A reducer's output shaft points upward and steers a heavy wheel module by walking round a fixed ring gear. Design the pinion for it.

Datum: the shaft's 60 mm shoulder, on which the pinion stands.
- Ring gear: module 4, 130 teeth, pressure angle 20 degrees, centre distance 336 mm. Its teeth run from -1 to 49 mm.
- Shaft: involute spline of module 2, 25 teeth, pressure angle 20 degrees, 52 mm over the tips, up to 43 mm, with a thread in its end.
- A retaining cap, 64 mm across and 6 thick, has a 47.6 mm pilot that reaches 4 mm into the pinion. It must not stand above it.
- The vehicle's underside is at 59 mm.

Peak torque is 1,754 N m in both directions, at low speed. The teeth are open to dust and only greased. 200 a year.

The centre distance leaves 38 teeth: (130 + 38) × 4/2 = 336. At 1,754 N m the tooth force is 1,754/0.076 m = 23.1 kN. Over the 48 mm that really mesh, that is about 320 MPa at the root. Reversing load and dust call for hard flanks, so it is 16MnCr5, hobbed and case-hardened.

It is 54 mm tall. That covers the ring's teeth to their top, leaves room for the cap and stays 5 mm under the vehicle. A recess, 92 mm across and 6 deep, takes the cap flush.

The bore is broached to the shaft's spline. Over 43 mm its teeth see about 33 MPa of flank pressure. The bore runs on to 48 mm for the cap's pilot, 5 beyond the spline's end, so the cap clamps the pinion and not the shaft.

The lower face is ground, as it seats on the shoulder. Teeth are cut with 0.2 mm of backlash, and the piece is blackened.

The part in CadQuery (millimetres):

```python
"""Steering pinion."""

import math
import cadquery as cq


class Gear:
    def __init__(self, module, teeth, backlash, addendum=1, dedendum=1.25, shift=0):
        self.module = module
        self.teeth = teeth
        self.backlash = backlash
        self.addendum = addendum
        self.dedendum = dedendum
        self.shift = shift


def polar(r, angle):
    return (r * math.cos(math.radians(angle)), r * math.sin(math.radians(angle)))


def tip_d(gear):
    return gear.module * (gear.teeth + 2 * (gear.shift + gear.addendum))


def root_d(gear):
    return gear.module * (gear.teeth + 2 * (gear.shift - gear.dedendum))


def spline_bore(gear):
    """The broached bore that a toothed shaft slides into."""
    return Gear(gear.module, gear.teeth, gear.backlash - 0.06, gear.addendum + 0.1, min(gear.dedendum - 0.1, 0.8))


PINION_TEETH = Gear(4, 38, 0.2)
PINION_W = 54
PINION_RECESS_D = 92
PINION_CAP_T = 6
PINION_SPLINE = Gear(2, 25, 0.06, 0.5, 0.6)
PINION_EDGE = 1  # lead-in chamfer


def flanks(gear, count=3):
    """Each tooth's two flanks as lists of points, anticlockwise, the first tooth on +x: 20 degree involutes, radial under the base circle."""
    pitch_r, pressure = gear.module * gear.teeth / 2, math.radians(20)
    base_r, low_r, tip_r = pitch_r * math.cos(pressure), root_d(gear) / 2, tip_d(gear) / 2
    involute = lambda angle: math.tan(angle) - angle
    thickness = gear.module * (math.pi / 2 + 2 * gear.shift * math.tan(pressure)) - gear.backlash
    half = lambda r: math.degrees(thickness / (2 * pitch_r) + involute(pressure) - involute(math.acos(min(base_r / r, 1))))
    start = max(base_r, low_r)
    radii = [low_r] * (start - low_r > 0.01) + [start + (tip_r - start) * (k / (count - 1)) ** 1.3 for k in range(count)]
    return [[polar(r, 360 * tooth / gear.teeth + side * half(r)) for r in radii[::-side]] for tooth in range(gear.teeth) for side in (-1, 1)]


def teeth(gear):
    """The outline of a spur gear."""
    sides = flanks(gear)
    outline = cq.Workplane("XY").moveTo(*sides[0][0])
    for k, (flank, following) in enumerate(zip(sides, sides[1:] + sides[:1])):
        if k % 2:
            outline = outline.threePointArc(flank[1], flank[2])
            if len(flank) > 3:
                outline = outline.lineTo(*flank[3])
        else:
            if len(flank) > 3:
                outline = outline.lineTo(*flank[1])
            outline = outline.threePointArc(flank[-2], flank[-1])
        a, b = cq.Vector(*flank[-1]), cq.Vector(*following[0])
        middle = (a + b).normalized() * a.Length
        outline = outline.threePointArc((middle.x, middle.y), following[0])
    return outline.close()


PINION_BORE = spline_bore(PINION_SPLINE)

tip_r = tip_d(PINION_TEETH) / 2
recess_r = PINION_RECESS_D / 2
bore_r = (root_d(PINION_BORE) - 0.5) / 2
floor_z = PINION_W - PINION_CAP_T

# Half the section of the turned blank, with a lead-in on every outer corner
blank = (
    cq.Workplane("XZ")
    .polyline([
        (bore_r + PINION_EDGE, 0),
        (tip_r - PINION_EDGE, 0),
        (tip_r, PINION_EDGE),
        (tip_r, PINION_W - PINION_EDGE),
        (tip_r - PINION_EDGE, PINION_W),
        (recess_r + PINION_EDGE, PINION_W),
        (recess_r, PINION_W - PINION_EDGE),
        (recess_r, floor_z),
        (bore_r + PINION_EDGE, floor_z),
        (bore_r, floor_z - PINION_EDGE),
        (bore_r, PINION_EDGE),
    ])
    .close()
    .revolve(360, (0, 0, 0), (0, 1, 0))
)

toothed = teeth(PINION_TEETH).extrude(PINION_W).cut(teeth(PINION_BORE).extrude(PINION_W))

result = blank.intersect(toothed)
```
